The rubber tyre of a climbing crawler is bonded to its rim. Side thrust and spray could peel the bond at the outer edge, so this part has to hold the tyre's bead down.

- Datum: the rim's outer face, flat from 206 to 228 mm diameter.
- The bead lies outside that, from 228 to 236.6 mm, and stands 0.5 mm proud. Pressing it flush takes an estimated 8 kN.
- The rim has twelve M5 threads, 11 deep, on a 220 mm circle.
- A spoked disc of 205.9 mm must come out through the middle.
- The tyre's side lies 7 mm beyond the datum. Hoses drag past, so no screw may stand out.
- 80 a year.

Since the ring must land on the rim and on the bead at once, it is one flat face from 207 to 236 mm. It stops on the metal, so the bead is squeezed by exactly its 0.5 mm however hard the screws are turned. A bore of 206 mm, like the rim's, would clear the spoked disc by only 0.05 mm all round, yet the ring can sit 0.25 mm off centre on its 5.5 mm screw holes, and could then trap the disc. The bore is therefore 207 mm, which clears the disc by 0.55 mm all round, and still by 0.3 with the ring right over to one side.

The bead presses at a radius of 116 mm, outside the screws at 110, so the ring pries on its inner edge at about 104 and the screws must pull 8 x 12 / 6 = 16 kN. Twelve share that, about 1.3 kN each, at 58 mm spacing, which is well within an M5. The ring is 8 mm thick so that their heads can sink 5 mm, flush with its face, and still have 3 mm under them. The 10 mm counterbores leave 1.5 mm of wall inside and 3 outside.

I turn it from 6061 tube, which wastes far less than plate would, and make the holes on the mill.

The part in CadQuery (millimetres):

```python
"""Tyre ring."""

import cadquery as cq

CLEAR = {3: 3.4, 4: 4.5, 5: 5.5, 6: 6.6, 8: 9, 10: 11}
LEAD = 0.5  # lead-in chamfer
RING_BORE = 207  # clears the 205.9 spoked disc also when the ring sits 0.25 off centre on its screws
RIM_FLANGE_D = 236
RIM_PCD = 220
RING_T, RING_SINK = 8, 5
SPOKES = 12

ring = (
    cq.Workplane("XY")
    .circle(RIM_FLANGE_D / 2)
    .circle(RING_BORE / 2)
    .extrude(RING_T)
    .edges("%CIRCLE")
    .chamfer(LEAD)
    .faces(">Z")
    .workplane(origin=(0, 0, RING_T))
    .polarArray(RIM_PCD / 2, 0, 360, SPOKES)
    .cboreHole(CLEAR[5], 10, RING_SINK)
)

result = ring
```
